This part holds the root of a spraying drone's arm between the two flat plates of the centre frame. We need 1,600 a year. Datum: a point on the arm's axis, midway between the plates, with x outward along the arm.
- The plates are 2.5 mm laminate, with inner faces 45 mm apart. Each has 4.5 mm holes at x = ±17, y = ±22.5 for M4 screws, and the upper one has another at x = -17, y = 0.
- The arm is a laminate tube, 35 mm outside with a 1.5 mm wall. It slides in from outside after the plates are joined and must come out again for repair.
- A 4.1 mm hole in the tube's top, at x = -17, sets its reach and roll.
- Load: 117 N upward, 623 mm out from the datum.
- Room along the arm: x = -27 to +33.
- It is outdoors and may get damp.

The moment is 117 x 0.623 = 73 N m, and it has to pass from a fragile tube into two thin plates. I mill a 44 x 54 x 45 mm block of 6061-T6 that fills the gap, so the plates work in their own planes.

The bore is 35.05 mm, with a 0.6 mm lead-in at the outer end. A 1 mm slit on one side only lets two M4 bolts pinch the tube. The other side stays closed and ties plate to plate.

A 24 x 44 mm window from top to bottom takes out weight and leaves a 10 mm collar at each end. Their centres are 34 mm apart, so each presses on the tube with 73 / 0.034 = 2.1 kN. Over 35 x 10 mm that is 6 MPa, which laminate bears.

The closed side is tapped M4 from both faces, 11 mm deep. An M4 hole over the inner collar takes the screw whose tip stands in the tube's hole.

The model, in OpenSCAD:

```openscad
// Arm seat. A slit collar that fills the gap between the plates; its closed side carries the arm's moment from one plate to the other.

$fn = 96;
eps = 0.01;

TUBE_D = 35;
M4_CLEAR = 4.5;
CLAMP_PLAY = 0.05;
CLAMP_SLIT = 1;
LEAD_IN = 0.6;
DECK_GAP = 45;
SEAT_R = 107;
SEAT_L = 44;
SEAT_W = 54;
SEAT_BORE = TUBE_D + CLAMP_PLAY;
SEAT_BOLT = [17, 22.5];
SEAT_WINDOW = [24, 44];
SEAT_WINDOW_R = 6.5;
SEAT_TAP = 11;
CLOCK_R = SEAT_R - SEAT_BOLT[0];

module rounded_rectangle(size, r) {
    offset(r = r)
        square([size[0] - 2 * r, size[1] - 2 * r], center = true);
}

module bore() {
    rotate([0, 90, 0]) {
        cylinder(d = SEAT_BORE, h = SEAT_L + 2 * eps, center = true);
        translate([0, 0, SEAT_L / 2 - LEAD_IN - eps])
            cylinder(r1 = SEAT_BORE / 2 - eps, r2 = SEAT_BORE / 2 + LEAD_IN + eps, h = LEAD_IN + 2 * eps);
    }
}

module window() {
    linear_extrude(height = DECK_GAP + 2 * eps, center = true)
        rounded_rectangle(SEAT_WINDOW, SEAT_WINDOW_R);
}

module slit() {
    translate([-SEAT_L / 2 - eps, 0, -CLAMP_SLIT / 2])
        cube([SEAT_L + 2 * eps, SEAT_W, CLAMP_SLIT]);
}

module bolt_holes() {
    for (x = [SEAT_BOLT[0], -SEAT_BOLT[0]]) {
        translate([x, SEAT_BOLT[1], 0]) {
            cylinder(d = M4_CLEAR, h = DECK_GAP);
            translate([0, 0, -DECK_GAP])
                cylinder(r = 2, h = DECK_GAP + eps);
        }
        for (z = [DECK_GAP / 2, -DECK_GAP / 2])
            translate([x, -SEAT_BOLT[1], z])
                cylinder(r = 2, h = 2 * SEAT_TAP, center = true);
    }
}

module clock_hole() {
    translate([CLOCK_R - SEAT_R, 0, 0])
        cylinder(r = 2, h = DECK_GAP);
}

difference() {
    cube([SEAT_L, SEAT_W, DECK_GAP], center = true);
    bore();
    window();
    slit();
    bolt_holes();
    clock_hole();
}
```
